Ten of these go into every robot, 10,000 a year. Each holds one end of a fixed 30 mm shaft above the cast chassis; suspension or lift levers turn on that shaft.

Take the machined chassis pad under the shaft as datum. The shaft's axis is 45 mm above it. The pad is at least 108 mm long across the shaft and 28 mm wide along it. It has M10 threads 38 mm either side of the axis, and 8 mm dowels 18 mm either side that stand 10 mm proud. The last 20.2 mm of the shaft lies in your part. A 40 mm cap is then screwed to the shaft's end and must not clamp your part, which has to settle on its dowels.

Worst load, in a hard stop with the rack raised: 6.5 kN down together with 6 kN along the pad. The surroundings are dry and dusty.

A flat profile does the whole job, so the seat is laser-cut from S355 plate and faced to 20 mm. That is 0.2 mm less than the shaft's end length, so the cap bears on the shaft and leaves the seat free.

The bore is 30.03 mm, a close slip fit. The eye round it has a 24 mm radius, which leaves 9 mm of steel, and runs down 48 mm wide into a foot 100 mm long and 16 mm thick. The long foot puts the M10 screws outside the upright, where a key reaches them from above. The sideways load tips the seat with 6 kN × 45 mm = 270 N m. One screw, 88 mm from the far edge, holds that with 3.1 kN, far below its preload.

The dowel holes are 8.03 mm and 14 mm deep, so the seat drops over its dowels and lifts off again. They are reamed from a jig located in the bore, because the shaft's position depends on that distance.

The shaft's height depends on the foot's underside. A laser's edge through plate this thick can slant by some 0.3 mm, ten times the play in the bore, and the shaft would bind. So the underside is milled after cutting, square to the faces and 45 ± 0.03 mm below the bore's axis.

The part in CadQuery (millimetres):

```python
"""Bearing seat.

The origin is on the shaft's axis, midway through the plate. Y points up and Z along the shaft; the chassis pad is at Y = -45.
"""

import cadquery as cq

SIDES = (1, -1)  # left, right
CLEAR = {3: 3.4, 4: 4.5, 5: 5.5, 6: 6.6, 8: 9, 10: 11}
LEAD_IN, RUN = 0.5, 0.06
PAD_Z = 40
DOWEL = 8
DOWEL_SLIP = DOWEL + RUN / 2
PIVOT_Z = 85
PIVOT_D = 30
PLATE_T = 20
SEAT_R, SEAT_FOOT, SEAT_FOOT_T, SEAT_BOLTS, SEAT_PINS = 24, 100, 16, 76, 36

drop = PIVOT_Z - PAD_Z
foot_top = SEAT_FOOT_T - drop

seat = (
    cq.Workplane("XY")
    .moveTo(-SEAT_FOOT / 2, -drop)
    .lineTo(SEAT_FOOT / 2, -drop)
    .lineTo(SEAT_FOOT / 2, foot_top)
    .lineTo(SEAT_R, foot_top)
    .lineTo(SEAT_R, 0)
    .threePointArc((0, SEAT_R), (-SEAT_R, 0))
    .lineTo(-SEAT_R, foot_top)
    .lineTo(-SEAT_FOOT / 2, foot_top)
    .close()
    .extrude(PLATE_T / 2, both=True)
    .edges(cq.selectors.BoxSelector((-SEAT_R - 1, foot_top - 1, -1), (SEAT_R + 1, foot_top + 1, 1)))
    .fillet(4)
)

# A bore with its lead-in at the front face
bore_d = PIVOT_D + RUN / 2
seat = seat.faces(">Z").workplane(origin=(0, 0, 0)).cskHole(bore_d, bore_d + 2 * LEAD_IN, 90)

# Screw holes through the foot
seat = (
    seat.faces("<Y")
    .workplane(origin=(0, -drop, 0))
    .pushPoints([(s * SEAT_BOLTS / 2, 0) for s in SIDES])
    .hole(CLEAR[10])
)

# Reamed dowel holes, with a lead-in and a drill point
r, depth = DOWEL_SLIP / 2, 14
dowel_hole = (
    cq.Workplane("XY")
    .polyline([
        (0, -drop),
        (r + LEAD_IN, -drop),
        (r, -drop + LEAD_IN),
        (r, -drop + depth),
        (0, -drop + depth + 0.6 * r),
    ])
    .close()
    .revolve(360, (0, 0), (0, 1))
)
for s in SIDES:
    seat = seat.cut(dowel_hole.translate((s * SEAT_PINS / 2, 0, 0)))

result = seat
```
